This part hangs the gearmotor that nods an animatronic head under a 40 mm square steel tube, inside the neck. Take the motor's shaft, which lies crosswise, as the datum. The tube's underside is 86 mm above it and can be welded from 151 to 385 mm behind it. The motor's mounting face is 80 mm square and lies 10.3 mm to the left of the tube's middle. It has a 32 mm spigot and four M5 threads at ±23 mm. Its crank turns with its near side 12 mm from that face and works an upright link 29.7 mm from it. The motor's clutch slips at 40 N m. The link then pushes with 1.4 kN in mid-nod, where it stands about square to the 29 mm crank, and with 4.5 kN at the lowest nod, where it stands only 18° from the crank's line. Twelve a year; the neck's frame is galvanised.

The link pushes well beside the plate, so the plate is twisted as well as bent, and thickness counts most. Twist falls with its cube: at half of 9.53 mm it would be eight times as large. I laser cut 9.53 mm S235 and weld it under the tube along a 120 mm seam that starts 159 mm behind the shaft.

That thickness leaves only 2.5 mm under the crank, too little for an ordinary screw head. The four M5 holes are therefore countersunk. A 32.4 mm hole takes the spigot.

From the motor's square the plate runs back and up to the seam. Its weakest place lies where the seam begins, so that inner corner has a 20 mm radius. The lower edge runs level, 40 mm below the shaft, to 219 mm behind it, and only then rises to the seam's rear end. That leaves 93 mm across. With the clutch slipping at the lowest nod, I estimate that the 4.5 kN makes about 140 MPa there, against a yield of 235; a load test should confirm it. A lower edge that rose right from the motor's square would leave only about 48 mm. That would do in mid-nod, with 150 MPa, but at the lowest nod it would come to about 440 MPa, and the plate would bend.

The model, in FreeCAD:

```python
"""Nod motor plate. The link pushes beside its plane, so it is thick; the motor's screws are sunk in it, and the crank passes over them.

x runs rearward, y up, and z to the left from the motor's mounting face; the motor's shaft is at x = -5455, y = 3264.
"""

import FreeCAD as App
import Part
from FreeCAD import Vector

NOD = Vector(0, -5350, 3370)  # the axis that the head nods about; its y and z are the plate's x and y
T10 = 9.53
CLEARANCE = {5: 5.5}
FORK_BACK = 46
MOTOR_CASE, MOTOR_SPIGOT, MOTOR_SCREWS, MOTOR_SCREW = 80, 32, 23, 5
LINK_ARM = 105
YOKE_TUBE = (40, 40, 3)
NOD_CRANK = (NOD.y - LINK_ARM, 3264)
NOD_PLATE_THICK, NOD_PLATE_SEAM, NOD_PLATE_RADIUS = T10, 120, 20  # the nod motor's plate, its seam under the yoke and the radius in its throat
SUNK_HEAD = {5: (11.2, 3)}  # ISO 10642: diameter, key


def corners(dx, dy, x=0, y=0):
    return [(x + i * dx, y + j * dy) for i in (-1, 1) for j in (-1, 1)]


y, z = NOD_CRANK
half, under = MOTOR_CASE / 2, NOD.z - YOKE_TUBE[1] / 2
root = NOD.y + FORK_BACK + 8
rear, throat = root + NOD_PLATE_SEAM, under - 30
# The lower edge stays level until 60 short of the seam's rear end: the throat must be deep for the link's push at the lowest nod.
outline = [(y - half, z - half + 10), (y - half + 10, z - half), (rear - 60, z - half), (rear, throat), (rear, under), (root, under), (root, throat), (y + half + 20, z + half), (y - half, z + half)]
wire = Part.makePolygon([Vector(px, py, 0) for px, py in outline + outline[:1]])
piece = Part.Face(wire).extrude(Vector(0, 0, NOD_PLATE_THICK))

throat_edges = [e for e in piece.Edges
                if e.CenterOfMass.distanceToPoint(Vector(root, throat, NOD_PLATE_THICK / 2)) < 0.01]
piece = piece.makeFillet(NOD_PLATE_RADIUS, throat_edges)

cuts = [Part.makeCylinder((MOTOR_SPIGOT + 0.4) / 2, NOD_PLATE_THICK + 2, Vector(y, z, -1))]
hole_radius, head_radius = CLEARANCE[MOTOR_SCREW] / 2, SUNK_HEAD[MOTOR_SCREW][0] / 2
sink = head_radius - hole_radius  # depth of the 90 degree countersink
for px, py in corners(MOTOR_SCREWS, MOTOR_SCREWS, y, z):
    cuts.append(Part.makeCylinder(hole_radius, NOD_PLATE_THICK + 2, Vector(px, py, -1)))
    cuts.append(Part.makeCone(hole_radius, head_radius, sink, Vector(px, py, NOD_PLATE_THICK - sink)))
for tool in cuts:
    piece = piece.cut(tool)

result = piece.removeSplitter()
Part.show(result)
```
